Each of the arm's six joints has a zero gauge: a sprung pin in an 8 mm sleeve that a dial gauge pushes into a notch on the next link. This part fixes the gauge to the casting. Each casting offers a flat spot with free room of 54 by 22 mm, two M4 threads 36 mm apart and, on the line midway between them, a reamed 8 mm hole that locates the sleeve. Above the sleeve the gauge has 5 mm of M10 x 1.5 thread, then a cap 22 mm across that seats on your part's outer face. The pin lengths count on that face being 6 mm above the casting. Forces are only the spring and a hand-tightened cap. Expect splashes. We need 4,800 a year, all the same.

One small plate serves all six joints. It is 6 mm thick because the gauge's cap seats on it and the pin lengths are counted from there. The M10 thread goes right through; the gauge uses 5 mm of it, so its thread stops 1 mm short of the casting.

The reamed hole has to locate the sleeve, not this plate. The two screw holes are therefore 4.5 mm for M4, so the plate can float by 0.25 mm until the sleeve has found its hole, and only then are the screws tightened. At 36 mm apart their 7 mm heads stay 3.5 mm clear of the cap.

The outline is 50 by 20 mm with 8 mm corners, inside the free room. With so little load, 6061-T6 is strong enough. It is milled from sawn plate in two set-ups and painted.

CAD program (CadQuery, mm):

```python
"""Gauge holder."""

import cadquery as cq

CLEARANCE = {3: 3.4, 4: 4.5, 5: 5.5, 6: 6.6, 8: 9, 10: 11, 12: 13.5, 16: 18, 20: 22}
GAUGE_T = 6

GAUGE_HOLES = [(-18, 0), (18, 0)]

holder = (
    cq.Workplane("XY")
    .box(50, 20, GAUGE_T, centered=(True, True, False))
    .edges("|Z")
    .fillet(8)
)
holder = (
    holder.faces(">Z")
    .workplane(origin=(0, 0, GAUGE_T))
    .pushPoints(GAUGE_HOLES)
    .hole(CLEARANCE[4])
)
holder = holder.faces(">Z").workplane(origin=(0, 0, GAUGE_T)).hole(10)

result = holder
```
